The servo ships with one arm that turns its shaft's motion into a pull on the steering link. Take the top end of the shaft as zero. Its steel spline has 25 straight-sided teeth, 5.9 mm over the crests and 5.3 mm over the roots, and runs down 3.2 mm to the case, which must not be touched. An M3 x 6 screw with a 6.3 mm head holds the arm down; the thread in the shaft is 5.6 mm deep. Link pins are 1.5 mm thick and sit 8 mm from the axis, or 7 mm for a finer setting. Leave 2 mm free over the case for their ends. The pull reaches 100 N at 8 mm for short times, which is 0.8 N m. There must be no play on the spline. Stay within 12 mm radius. Quantity: 20,000 a year.

Play on the spline would go straight into the steering, so the socket is moulded 0.03 mm tight on each side. PA6 without glass gives enough to be pushed on, and a conical mouth starts it. At stall the spline carries 0.8 N m / 2.8 mm = 286 N over 25 flanks, under 20 MPa.

The disc is 21 mm across and 2 mm thick. At 7 mm the pull is 114 N, which presses 114 / (1.5 x 2) = 38 MPa, acceptable for short times. Outside the 8 mm holes, 1.7 mm of rim remains. Four holes lie at 8 mm and four at 7 mm, alternating every 45° so that they do not weaken each other.

A 9 mm hub with 2° draft lifts the disc 2.5 mm above the case, while its own foot clears by 0.3 mm. The screw head sits in a shallow recess and clamps 1.1 mm of nylon onto the shaft's end.

The model, in FreeCAD:

```python
"""Horn. z = 0 is the foot of the hub, 2.9 mm below the top end of the shaft; HORN_Z and SPLINE_Z1 are heights above the servo's underside."""

import FreeCAD as App
import Part
from FreeCAD import Vector
from math import cos, pi, radians, sin, tan

BREAK = 0.1
LEAD_IN = 0.3
SPLINE_TEETH = 25
SPLINE_D = 5.9
SPLINE_ROOT_D = 5.3
SPLINE_Z1 = 31.2
HORN_D, HORN_HOLE, HORN_HOLES, HORN_OUTER_R, HORN_INNER_R, HORN_ANGLE = 21, 1.6, 4, 8, 7, 25
HORN_Z, HORN_H, HORN_T, HORN_HUB_D, HORN_HUB_DRAFT, HORN_HUB_R = 28.3, 4.2, 2, 9, 2, 0.6
HORN_RECESS_D, HORN_RECESS_H, HORN_SCREW_HOLE = 6.7, 0.2, 3.2
SPLINE_GRIP = 0.03  # the nylon socket is tight by this on each side, so the horn pushes on without play


def spline_outline(inset):
    """Straight serrations, with a land on each crest and in each root."""
    corners = [(d / 2 - inset, 2 * pi * (k + share) / SPLINE_TEETH) for k in range(SPLINE_TEETH)
               for d, share in ((SPLINE_D, -0.1), (SPLINE_D, 0.1), (SPLINE_ROOT_D, 0.4), (SPLINE_ROOT_D, 0.6))]
    points = [Vector(r * cos(a), r * sin(a), 0) for r, a in corners]
    return Part.Face(Part.makePolygon(points + [points[0]]))


hub_h = HORN_H - HORN_T
horn = Part.makeCylinder(HORN_D / 2, HORN_T, Vector(0, 0, hub_h))
horn = horn.makeFillet(LEAD_IN, [e for e in horn.Edges if e.CenterOfMass.z > HORN_H - 1e-4])

# hub
foot_r = HORN_HUB_D / 2 - hub_h * tan(radians(HORN_HUB_DRAFT))
horn = horn.fuse(Part.makeCone(foot_r, HORN_HUB_D / 2, hub_h)).removeSplitter()
hub_root = [e for e in horn.Edges
            if isinstance(e.Curve, Part.Circle)
            and abs(e.CenterOfMass.z - hub_h) < 1e-4
            and abs(e.Curve.Radius - HORN_HUB_D / 2) < 1e-4]
horn = horn.makeFillet(HORN_HUB_R, hub_root)

# the screw's seat, and two rings of holes for the link
horn = horn.cut(Part.makeCylinder(HORN_SCREW_HOLE / 2, HORN_H))
horn = horn.cut(Part.makeCylinder(HORN_RECESS_D / 2, HORN_RECESS_H, Vector(0, 0, HORN_H - HORN_RECESS_H)))
for radius, start in ((HORN_OUTER_R, 0), (HORN_INNER_R, 180 / HORN_HOLES)):
    for k in range(HORN_HOLES):
        a = radians(HORN_ANGLE + start + k * 360 / HORN_HOLES)
        horn = horn.cut(Part.makeCylinder(HORN_HOLE / 2, HORN_H, Vector(radius * cos(a), radius * sin(a), 0)))

# splined socket with a lead-in
horn = horn.cut(spline_outline(SPLINE_GRIP).extrude(Vector(0, 0, SPLINE_Z1 - HORN_Z)))
horn = horn.cut(Part.makeCone(SPLINE_D / 2 + BREAK, SPLINE_ROOT_D / 2 - BREAK, LEAD_IN + 2 * BREAK))

result = horn
Part.show(result)
```
